A delivery robot's lidar looks out about 1,000 mm above the floor, over everything else on the robot. Design the upright that carries it.

The lidar's head starts at 902 mm and has a plug of 63.5 × 23.5 mm, 24 mm long, with M3 threads in one broad side, 12 mm below the head and 22 mm either side of centre. Lower down, the upright passes through an opening of 71.5 × 31.5 mm in the hood at 645 mm. It is bolted by one broad face, the one opposite the M3 threads, to a spacer that ends at 603 mm, with M5 screws at 520 and 590 mm, 20 mm either side of centre. They go into a nut plate of 58 × 90 × 8 mm inside. The lidar's 5 mm cable runs up through it. People may push the lidar with 100 N in any direction. We need 30 a year, with no welding.

Plug, nut plate and cable all go inside, so this is a tube. Between the plug and the hood's opening there is room for 70 × 30 mm outside and a 3 mm wall. It is sawn from extruded aluminium, drilled and powder coated.

The worst push is across the flat side. At the upper screws it gives 100 N × 410 mm = 41 N m, which is about 8 MPa in the tube, and its bending moves the top about 0.4 mm. The spacer and the frame behind it give as well, which adds to that. The tube itself keeps the lidar's view steady.

The tube runs from 505 to 902 mm, so the lower screws sit 15 mm above its end. Four 5.5 mm holes go through one wall only; the nut plate backs that wall, so tightening doesn't crush the tube. Beside the plate 16 mm stay free for the cable. The two M3 holes at the top are countersunk, which the 3 mm wall has depth for, and the heads lie flush.

The part in build123d (millimetres):

```python
"""Mast."""

from build123d import *

MAST_W = 70
MAST_D = 30
MAST_WALL = 3
MAST_R = 4
MAST_LOW = 505
MAST_TOP = 902
MAST_GRIP_Z = 555
MAST_SCREWS = [(x, MAST_GRIP_Z + z) for x in (-20, 20) for z in (-35, 35)]
CLEAR = {2: 2.4, 2.5: 2.9, 3: 3.4, 4: 4.5, 5: 5.5, 6: 6.6, 8: 9}
UNDER = (Align.CENTER, Align.CENTER, Align.MAX)


def outline(points, radii=0, plane=Plane.XY):
    """A polygon with a radius at each corner, as a sketch."""
    radii = radii if isinstance(radii, list) else [radii] * len(points)
    with BuildSketch(plane) as sketch:
        with BuildLine():
            Polyline(*points, close=True)
        make_face()
        for point, r in zip(points, radii):
            if r:
                fillet(sketch.vertices().sort_by_distance((*point, 0))[0], r)
    return sketch.sketch


def section_points(points):
    """Radius and z of each corner of a round piece, from (diameter, z) or (diameter, z, chamfer)."""
    plain, out = [Vector(p[0] / 2, p[1]) for p in points], []
    for k, (p, at) in enumerate(zip(points, plain)):
        sides = (plain[k - 1], plain[(k + 1) % len(plain)])
        out += [at + (side - at).normalized() * p[2] for side in sides] if len(p) > 2 else [at]
    return [(v.X, v.Y) for v in out]


def half_section(points):
    return outline(section_points(points), plane=Plane.XZ)


def facing(origin, direction, x=None):
    """A place whose z axis points along direction."""
    return Plane(origin, x_dir=x, z_dir=direction).location


def holes(places, d, depth, mode=Mode.SUBTRACT):
    """Holes that run down from each place."""
    with Locations(*places):
        Cylinder(d / 2, depth, align=UNDER, mode=mode)


def sunk(places, m, depth):
    """Clearance holes for ISO 10642 screws, head flush at each place."""
    head, bore = 2.24 * m, CLEAR[m]
    with BuildPart(mode=Mode.PRIVATE) as tool:
        revolve(half_section([(0, 1), (head + 2, 1), (bore, (bore - head) / 2), (bore, -depth), (0, -depth)]), Axis.Z)
    with Locations(*places):
        add(tool.part, mode=Mode.SUBTRACT)


def mast_section(inset=0, z=0):
    with BuildSketch(Plane.XY.offset(z)) as section:
        RectangleRounded(MAST_W - 2 * inset, MAST_D - 2 * inset, max(MAST_R - inset, 1))
    return section.sketch


def neck_screws():
    return [facing((x, MAST_D / 2, MAST_TOP - 12), (0, 1, 0)) for x in (-22, 22)]


with BuildPart() as mast:
    extrude(mast_section(0, MAST_LOW), amount=MAST_TOP - MAST_LOW)
    extrude(mast_section(MAST_WALL, MAST_LOW), amount=MAST_TOP - MAST_LOW, mode=Mode.SUBTRACT)
    holes([facing((x, -MAST_D / 2, z), (0, -1, 0)) for x, z in MAST_SCREWS], CLEAR[5], MAST_WALL + 1)
    sunk(neck_screws(), 3, MAST_WALL + 1)

result = mast.part
```
